A rubber skirt hangs on each side of a scrubber's brush deck to keep spray in. This part presses the skirt's upper edge against a bar behind it.

- The skirt is 230 long and 4 thick, and its top edge is 152 above the floor.
- The bar covers the skirt from 130 to 152 above the floor.
- Four M6 screws pass through at 141 above the floor, at -105, -30, 44 and 105 from the skirt's middle.
- A fixed cover stands 20 outside the rubber, and the deck moves up and down beside it.
- It is wet with detergent all shift, and hands touch it when the skirt is changed.
- 600 a year.

Screw heads alone would hold the rubber at four points and let it gape between them, so a strip spreads the clamping over the whole 230.

I use 2 mm stainless 304, laser-cut flat. It needs no coating that the screw heads would break through, and no bend. With a button head of about 3.3 it stands little more than 5 off the rubber, well clear of the cover at 20.

It is 22 high, matching the bar, with the screws on its centre line so that both edges press alike. The widest gap between screws is 75, and the outer ones sit 10 from the ends, where the rubber would lift first. Holes of 6.6 pass the M6 screws with some play, and 2 mm corner radii spare hands and rubber.

CAD program (build123d, mm):

```python
"""Skirt strip."""

from math import acos, sin, tan
from build123d import *

X, Y, Z = Vector(1, 0, 0), Vector(0, 1, 0), Vector(0, 0, 1)


def rect(u0, u1, v0, v1, r=0):
    return [(u0, v0, r), (u1, v0, r), (u1, v1, r), (u0, v1, r)]


SKIRT_X, SKIRT_Y = (162, 392), 402
DECK_X = 277
DOOR_PILLARS = [(44, 141), (105, 141)]
SKIRT_SCREWS = [(-105, 141), (-30, 141)]
ALONG = {"x": X, "y": Y, "z": Z}


def point(axis, level, u, v):
    """A sketch's point (u, v): (y, z) across x, (x, z) across y, (x, y) across z."""
    return Vector(*{"x": (level, u, v), "y": (u, level, v), "z": (u, v, level)}[axis])


def outline(corners, axis="z", level=0):
    """A sketch through corners (u, v) or (u, v, radius)."""
    spots, nodes = [point(axis, level, *c[:2]) for c in corners], []
    for k, (corner, spot) in enumerate(zip(corners, spots)):
        if len(corner) == 2 or corner[2] in (0, "arc"):
            nodes.append((spot, corner[2:] == ("arc",)))
            continue
        a, b = (spots[k - 1] - spot).normalized(), (spots[(k + 1) % len(spots)] - spot).normalized()
        half, r = acos(a.dot(b)) / 2, corner[2]
        nodes += [(spot + a * (r / tan(half)), False), (spot + (a + b).normalized() * (r / sin(half) - r), True), (spot + b * (r / tan(half)), False)]
    edges = []
    for k, (spot, on_arc) in enumerate(nodes):
        after, next_on_arc = nodes[(k + 1) % len(nodes)]
        if on_arc:
            edges.append(Edge.make_three_point_arc(nodes[k - 1][0], spot, after))
        elif not next_on_arc and (after - spot).length > 1e-6:
            edges.append(Edge.make_line(spot, after))
    return Face(Wire(edges))


def pad(axis, start, end, corners, mode=Mode.ADD):
    """Extrudes an outline along an axis."""
    return extrude(outline(corners, axis, start), amount=end - start, dir=ALONG[axis], mode=mode)


def boss(axis, start, end, d, *centres, mode=Mode.ADD):
    """Extrudes circles along an axis; without centres, one on the axis."""
    circles = [Face(Wire.make_circle(d / 2, Plane(point(axis, start, *c), z_dir=ALONG[axis]))) for c in centres or [(0, 0)]]
    return extrude(circles, amount=end - start, dir=ALONG[axis], mode=mode)


def holes(axis, start, end, d, *centres):
    return boss(axis, start, end, d, *centres, mode=Mode.SUBTRACT)


outer = SKIRT_Y + 2
thickness = 2
low = 130
screw_d = 6.6
notch = ()

corners = rect(SKIRT_X[0] - DECK_X, SKIRT_X[1] - DECK_X, low, 152, 2)
if notch:
    corners[1:2] = [(notch[0], low, 2), (*notch, 4), (corners[1][0], notch[1], 2)]
with BuildPart() as part:
    pad("y", -outer, thickness - outer, corners)
    holes("y", -410, -380, 6.6, *DOOR_PILLARS)
    holes("y", -410, -380, screw_d, *SKIRT_SCREWS)

result = part.part
```
